At the rear of a welding carriage, an inductive sensor watches for the end of the steel web it runs along. It needs a holder.

Datum: x = 0 on the web, y = 0 on the carriage's rear face and pointing away from it, z = 0 at the sensor's middle height. The sensor is weld-proof and of a type that may lie flush in metal. It is 32 x 20 x 8 mm and its sensing face must lie at x = 4. Along y it reaches 10 mm ahead of its sensing middle and 22 mm behind. Two M3 threads in its back are 16 mm behind that middle, at z = 5.5 and -5.5. The middle must be adjustable from y = 35 to 55.

The rear face has M3 threads at x = 12.5, z = -19 and -31. The 3 mm lead has a glass-silicone sleeve and enters the carriage at z = 0. A guide bracket begins at x = 21. Spatter and arc heat come from all round; the sensor bears 100 C. 300 a year.

The sensor needs a clear view of the web and cover on every other side, so the arm is a trough that opens toward the web. It is milled from 6061 and anodised.

The pocket is 8 mm deep from x = 4, so the sensor lies flush with the arm's edge. It is 20.2 mm high, which keeps the sensor straight as it slides, and 58 mm long to cover the 20 mm of setting. Two slots in the 2 mm back wall let the M3 screws follow. With the sensor set right out, almost 16 mm of each slot lies open behind it, and there the lead relies on its sleeve against spatter. A 6 mm channel leads the cable back to the carriage under the same cover.

The arm is 70 mm long and 25 mm high. An ear 8 mm thick hangs down to z = -36 for the two fixing screws. The root reaches x = 17, which leaves 4 mm to the guide bracket; beyond the root the arm thins to x = 14.

CAD program (CadQuery, mm):

```python
"""Rear sensor arm."""

import cadquery as cq

CLEARANCE = {3: 3.4, 4: 4.5, 5: 5.5, 6: 6.6, 8: 9}
BELLY_LIP = 17
BELLY_SCREW = (12.5, 118)
SENSOR_GAP = 4
SENSOR_T = 8
SENSOR_W = 20
SENSOR_Y = (-22, 10)
SENSOR_SCREWS = [(-16, z) for z in (-5.5, 5.5)]
REAR_REACH = (35, 45, 55)  # least, set and most, of the sensor's face, from the root of its arm
SENSOR_ARM_H, SENSOR_WALL, SENSOR_CORNER, SENSOR_EAR_T, SENSOR_EAR_L, SENSOR_EAR_SCREWS = 25, 2, 3, 8, 36, (19, 31)  # the ear hangs from the arm's middle
SENSOR_BACK = SENSOR_GAP + SENSOR_T + SENSOR_WALL
LEAD_WAY = 6


def sensor_arm(reach, down):
    """Along y from its root, with its ear on the side that lies down. It is open toward the web; its walls keep spatter and the arc's heat off sensor and lead, except at the screw slots in its back."""
    least, _, most = reach
    pocket = (least + SENSOR_Y[0] - SENSOR_CORNER, most + SENSOR_Y[1] + SENSOR_CORNER)
    length, low, ear = pocket[1] + SENSOR_WALL, down * SENSOR_ARM_H / 2, down * SENSOR_EAR_L
    arm = (
        cq.Workplane("YZ", origin=(SENSOR_GAP, 0, 0))
        .polyline([(0, ear), (SENSOR_EAR_T, ear), (SENSOR_EAR_T, low), (length, low), (length, -low), (0, -low)])
        .close()
        .extrude(BELLY_LIP - SENSOR_GAP)
        .edges("|X")
        .edges(cq.selectors.NearestToPointSelector(((SENSOR_GAP + BELLY_LIP) / 2, SENSOR_EAR_T, low)))
        .fillet(SENSOR_CORNER)
    )
    behind = cq.Workplane("XY", origin=(SENSOR_BACK, SENSOR_EAR_T + SENSOR_CORNER, 0)).box(
        BELLY_LIP - SENSOR_BACK, length - SENSOR_EAR_T - SENSOR_CORNER, 2 * SENSOR_EAR_L, centered=(False, False, True)
    )
    room = (
        cq.Workplane("YZ", origin=(SENSOR_GAP, sum(pocket) / 2, 0))
        .rect(pocket[1] - pocket[0], SENSOR_W + 0.2)
        .extrude(SENSOR_T)
        .edges("|X")
        .fillet(SENSOR_CORNER)
    )
    lead_way = (
        cq.Workplane("YZ", origin=(SENSOR_GAP, pocket[0] / 2, 0))
        .rect(pocket[0], LEAD_WAY)
        .extrude(SENSOR_T)
    )
    slots = (
        cq.Workplane("YZ", origin=(SENSOR_BACK, 0, 0))
        .pushPoints([((least + most) / 2 + y, z) for y, z in SENSOR_SCREWS])
        .slot2D(most - least + CLEARANCE[3], CLEARANCE[3])
        .extrude(-SENSOR_WALL)
    )
    ear_holes = (
        cq.Workplane("XZ")
        .pushPoints([(BELLY_SCREW[0], down * z) for z in SENSOR_EAR_SCREWS])
        .circle(CLEARANCE[3] / 2)
        .extrude(-SENSOR_EAR_T)
    )
    return arm.cut(behind).cut(room).cut(lead_way).cut(slots).cut(ear_holes)


result = sensor_arm(REAR_REACH, -1)
```
